Two small motors stand beside the barrel of a knee damper and need a cover against fingers, cloth and splashes; take z up the barrel's axis from the damper's pivot and y backward from that axis. The motors are 10 mm thick at x ±10.2, y 19.5, from z 49.4 to 76.4, with leads leaving forward; screw heads on their plate reach z 52, the barrel is 28 mm across, its rear rib reaches y 23 up to z 93, and a filling screw's head stands out to y 25.2 at z 86. The block below has a flat rear face at y 29 with an M2.5 thread at z 33, the damper swings inside a frame that leaves x ±18, y 32 and z 100 and needs the rear corners well rounded, and 1,500 are needed a year.

Leads leave forward, so the cover is a hood, open at the front and below, that slides on from behind. It is moulded in PA6, which is tough enough for a part that is knocked while the knee is open, with 1.5 mm walls.

The inside is 31 mm wide and clears the motors by 0.3 mm a side. The back is straight to z 65 and then curves in toward the barrel, with corners of 9 mm radius to pass the frame. A raised rib, 12 mm wide, makes room for the filling screw there.

The hem starts at z 52, above the plate's screws. From it a tongue 14 mm wide runs down the block's rear face to one countersunk screw. At the top the hood is notched round the barrel with 0.1 mm of play, which steadies the far end sideways and against a push from behind. The notch alone doesn't hold it against a pull backward, as the hood's walls end at y 8, short of the barrel's widest line: there only the tongue resists, and with moist PA6 at about 1,000 MPa its 18 mm between screw head and hem let the top swing out some 13 mm for each newton. So an arm on each side of the barrel runs on forward to y -5. The arms lie flat on the top's round shoulders, as the curved wall itself is too limp sideways to grip; beside the barrel they are 3 mm wide and 1.8 mm thick. The notch's mouth is 26.4 mm wide, and the arms spring 0.8 mm a side to snap over the barrel, without a second screw. That strains them by about 2%, which PA6 bears even dry, and takes some 7 N an arm. With the barrel's slope and a friction of 0.2 they hold the top against a pull of about 4 N, after 0.3 mm of play; a harder pull frees it, and it is pressed home again. In the mould the arms spring off the core in the same way, once the cavity has opened. The hem leans 4°, so core and cavity shut on each other cleanly.

The model, in build123d:

```python
"""Damper cover."""

import math
from build123d import *

SHUT_OFF = 4  # the open edges of mouldings lean so much, where cavity and core shut on each other
CYLINDER_D = 28
LOBE_R = 9.5
RIB_TOP = 93
VALVE_Y = 19.5
HOOD_W, HOOD_WALL, HOOD_FRONT, HOOD_BACK, HOOD_Z, HOOD_TOP, HOOD_R, HOOD_SCREW_Z = 34, 1.5, 8, 30.5, 52, 98, 62, 33
HOOD_ARC_Z, HOOD_SHOULDER_R, HOOD_CORNER_R = 65, 10, 9  # where the cover's back curves in; its round corners clear the frame's rear rim
TONGUE_W, TONGUE_END = 14, 5  # the cover's tongue, and how far it reaches past its screw
ARM_END, ARM_BACK, ARM_Z = -5, 15, 95.3  # the arms that snap over the barrel: their front and back ends, and their underside where they leave the hood
RIDGE_W, RIDGE_FOOT, RIDGE_HEAD = 12, (28.5, 79), (25.5, 95.5)  # the raised rib on the cover's back: y, z


def sin(degrees):
    return math.sin(math.radians(degrees))


def cos(degrees):
    return math.cos(math.radians(degrees))


def leg(hypotenuse, side):
    return math.sqrt(hypotenuse ** 2 - side ** 2)


UP = (Align.CENTER, Align.CENTER, Align.MIN)


def rear_plane(y, z=0, x=0):
    """Faces backward; its y points up."""
    return Plane((x, y, z), x_dir=(-1, 0, 0), z_dir=(0, 1, 0))


def outline(*corners):
    """A face through corners (x, y) or (x, y, chamfer); a bare number between two corners is the radius of an arc."""
    spots = [c for c in corners if isinstance(c, tuple)]
    path, radius, k = [], 0, 0
    for corner in corners:
        if not isinstance(corner, tuple):
            radius = corner
            continue
        here = Vector(*corner[:2])
        ends = [here + (Vector(*spots[j % len(spots)][:2]) - here).normalized() * corner[2] for j in (k - 1, k + 1)] if corner[2:] else [here]
        path += [(end, radius) for end in ends]
        radius, k = 0, k + 1
    with BuildSketch() as sketch:
        with BuildLine():
            for (a, _), (b, radius) in zip(path, path[1:] + path[:1]):
                RadiusArc(a, b, radius) if radius else Line(a, b)
        make_face()
    return sketch.face()


def section(*corners):
    """Half section of a round piece about z, through corners (diameter, z)."""
    return Plane.XZ * outline(*[(c[0] / 2, *c[1:]) if isinstance(c, tuple) else c for c in corners])


def band(inner, outer, start, end):
    """Half section of a plain ring, bore or groove."""
    return section((inner, start), (outer, start), (outer, end), (inner, end))


HOOD_SEAT = rear_plane(VALVE_Y + LOBE_R, HOOD_SCREW_Z)
HOOD_HEM = Plane((0, HOOD_FRONT, HOOD_Z), x_dir=(1, 0, 0), z_dir=(0, -sin(SHUT_OFF), cos(SHUT_OFF)))


def hood_body(wall=0):
    """The damper's cover, or with a wall the room in it, which is open at the front and below."""
    front, low, half = HOOD_FRONT - wall, HOOD_Z - wall, HOOD_W / 2 - wall
    shoulder = HOOD_BACK - HOOD_R + leg(HOOD_R - wall, HOOD_TOP - wall - HOOD_ARC_Z - 0.4)
    with BuildPart() as p:
        extrude(Plane.YZ * outline((front, low), (HOOD_BACK - wall, low), (HOOD_BACK - wall, HOOD_ARC_Z), wall - HOOD_R,
                                   (shoulder, HOOD_TOP - 0.4 - wall), (front, HOOD_TOP - wall)), HOOD_W, both=True)
        extrude(outline((-half - 0.4, 0), (half + 0.4, 0), (half - 0.4, 40), (0.4 - half, 40)), 2 * HOOD_TOP, dir=(0, 0, 1), mode=Mode.INTERSECT)
        fillet([e for e in p.edges().filter_by(Axis.X) if abs(e.center().Y - shoulder) < 1], HOOD_SHOULDER_R - wall)
        fillet([e for e in p.edges() if abs(e.center().X) > half - 1 and e.center().Y > front + 0.5 and e.center().Z > low + 1], HOOD_CORNER_R - wall)
        split(bisect_by=HOOD_HEM)
    return p.part


def hood_ridge(wall=0):
    (foot, low), (head, high), half = RIDGE_FOOT, RIDGE_HEAD, RIDGE_W / 2 - wall
    with BuildPart() as p:
        extrude(Plane.YZ * outline((15, low + wall - 0.4), (foot - wall, low + wall), (head - wall, high - wall), (15, high - wall + 0.4)), RIDGE_W, both=True)
        extrude(outline((-half - 1, 0), (half + 1, 0), (half - 0.4, 40), (0.4 - half, 40)), HOOD_TOP, dir=(0, 0, 1), mode=Mode.INTERSECT)
        fillet([e for e in p.edges() if e.center().Y > 16 and e.center().Z > low + 5], 2 - wall)
    return p.part


def hood_arms():
    """A bar on the shoulders of the top; the notch parts it into two arms, which reach past the barrel's widest line."""
    half = HOOD_W / 2
    with BuildPart() as p:
        extrude(Plane.YZ * outline((ARM_END, ARM_Z + 0.9), (HOOD_FRONT, ARM_Z), (ARM_BACK, ARM_Z + 0.5),
                                   (ARM_BACK, HOOD_TOP - 0.7), (ARM_END, HOOD_TOP - 0.3)), HOOD_W, both=True)
        extrude(outline((-half - 0.2, ARM_END), (half + 0.2, ARM_END), (half - 0.2, ARM_BACK, 4), (0.2 - half, ARM_BACK, 4)), 2 * HOOD_TOP, dir=(0, 0, 1), mode=Mode.INTERSECT)
    return p.part


def hood_tongue():  # reaches down to the screw in the valve block
    with BuildPart() as p:
        with BuildSketch(HOOD_SEAT) as sketch:
            with Locations((0, -TONGUE_END)):
                Rectangle(TONGUE_W, HOOD_Z - HOOD_SCREW_Z + TONGUE_END + 2.5, align=UP[1:])
            fillet(sketch.vertices().group_by(Axis.Y)[0], 2)
        extrude(amount=HOOD_WALL)
    return p.part


def hood_well():
    with BuildPart() as p:
        revolve(HOOD_SEAT * section((0, 0), (2.7, 0), (2.7, HOOD_WALL - 1.15), (5, HOOD_WALL), (0, HOOD_WALL)), Axis(HOOD_SEAT.origin, HOOD_SEAT.z_dir))
    return p.part


def hood_notch():
    with BuildPart() as p:
        revolve(band(0, CYLINDER_D + 0.2, RIB_TOP, 2 * HOOD_TOP))
    return p.part


with BuildPart() as p:
    add([hood_body(), hood_ridge(), hood_arms()])
    add([hood_body(HOOD_WALL), hood_ridge(HOOD_WALL), hood_notch()], mode=Mode.SUBTRACT)
    add(hood_tongue())
    add(hood_well(), mode=Mode.SUBTRACT)

result = p.part
```
